- Shuts a drink tap and keeps the drink away from the spring and stem above it.
- Datum: the top face of the tap body, on the valve's axis.
- Body: a chamber 15.6 to 16 mm wide. At its foot a 45 degree conical seat narrows to a 5.5 mm bore at -24.1 mm. Three guide ribs leave a 9 mm circle, from the seat up to -17.2 mm.
- Bonnet: a ceiling at +1.4 mm and a bore of 18.9 mm, to clamp the part against the body.
- Stem: an 11.5 mm collar with its underside at -14.1 mm. Below it is a button with a 3.8 mm neck and a 5.6 mm head, ending at -21.1 mm.
- The stem rises 4 mm and presses down with 10 N when shut.
- Moving the part should take about 1 N.
- Water pressure up to 4 kPa; cold, acidic drinks.
- 100,000 a year.

Seat seal and stem seal can be one piece if its middle moves while its rim stays clamped. That takes a soft, food-safe rubber: silicone, compression moulded and parted at the rim.

The rim is 18.4 mm in diameter and 1.8 mm thick. Clamped to 1.4 mm, it is squeezed by 22% and closes the chamber's top. From it hangs a smooth bell with a 0.6 mm wall, 13 mm wide inside, so the stem's collar moves freely in it. The thin floor rolls up as the nose rises, which keeps the force low. The bell draws straight off its core.

The nose is 8.4 mm in diameter, 0.3 mm clear of the guide ribs all round. Its 45 degree tip matches the seat and is 0.5 mm too long, so that it is pressed in when shut. A socket with the button's own shape snaps onto the stem and strips off its core.

The model, in OpenSCAD:

```openscad
// Seat cup. Heights are from the seam between tap body and bonnet, 4.6 mm (SPIGOT_H) below the body's top face.

$fn = 96;

SPIGOT_H = 4.6;
SEAT_R = 2.75;
SEAT_Z = -19.5;
CEILING = 6;
COLLAR_Z = -9.5;
BUTTON = [[0, -16.5], [1.6, -16.5], [2.8, -14.6], [2.8, -14], [1.9, -14], [1.9, COLLAR_Z]];  // on the stem, and its socket in the cup
RIM_R = 9.2;
RIM_T = 1.8;
NOSE_R = 4.2;
NOSE_SQUEEZE = 0.5;
// a smooth bell, whose floor rolls as the nose rises
CUP_R = 6.5;
CUP_WALL = 0.6;
CUP_FLOOR_Z = -11.4;
CUP_FLOOR_RISE = 0.9;
CUP_BEND = 1.5;
CUP_INSIDE = [
    each BUTTON,
    [NOSE_R - 0.2, COLLAR_Z],
    [NOSE_R, CUP_FLOOR_Z, 0.4],
    [CUP_R, CUP_FLOOR_Z + CUP_FLOOR_RISE, CUP_BEND]
];

function xy(p) = [p[0], p[1]];
function unit(v) = v / norm(v);
function reversed(list) = [for (i = [len(list) - 1 : -1 : 0]) list[i]];

// Points of the arc that rounds corner c, between its neighbours a and b.
function arc(a, c, b, r) =
    let (
        u = unit(a - c),
        v = unit(b - c),
        half = acos(u * v) / 2,
        centre = c + unit(u + v) * r / sin(half),
        start = c + u * r / tan(half) - centre,
        from = atan2(start[1], start[0]),
        sweep = -sign(cross(u, v)) * (180 - 2 * half),
        steps = ceil($fn * abs(sweep) / 360)
    )
    [for (i = [0 : steps])
        let (t = from + sweep * i / steps)
        centre + r * [cos(t), sin(t)]];

// Makes a polygon; a corner's third number is its radius.
module outline(corners) {
    n = len(corners);
    polygon([
        for (i = [0 : n - 1])
            let (c = corners[i])
            each len(c) == 3
                ? arc(xy(corners[(i + n - 1) % n]), xy(c), xy(corners[(i + 1) % n]), c[2])
                : [c]
    ]);
}

rim = (SPIGOT_H + CEILING - RIM_T) / 2;
tip = SEAT_Z - NOSE_SQUEEZE;
floor_z = CUP_FLOOR_Z - CUP_WALL;

// nose, floor, wall and rim
module profile() {
    outline([
        [0, tip],
        [SEAT_R, tip],
        [NOSE_R, tip + NOSE_R - SEAT_R],
        [NOSE_R, floor_z, 0.4],
        [CUP_R + CUP_WALL, floor_z + CUP_FLOOR_RISE + CUP_WALL / 4, CUP_BEND + CUP_WALL],
        [CUP_R + CUP_WALL, rim, 0.4],
        [RIM_R, rim],
        [RIM_R, rim + RIM_T],
        [CUP_R, rim + RIM_T],
        each reversed(CUP_INSIDE)
    ]);
}

module cup() {
    rotate_extrude() profile();
}

cup();
```
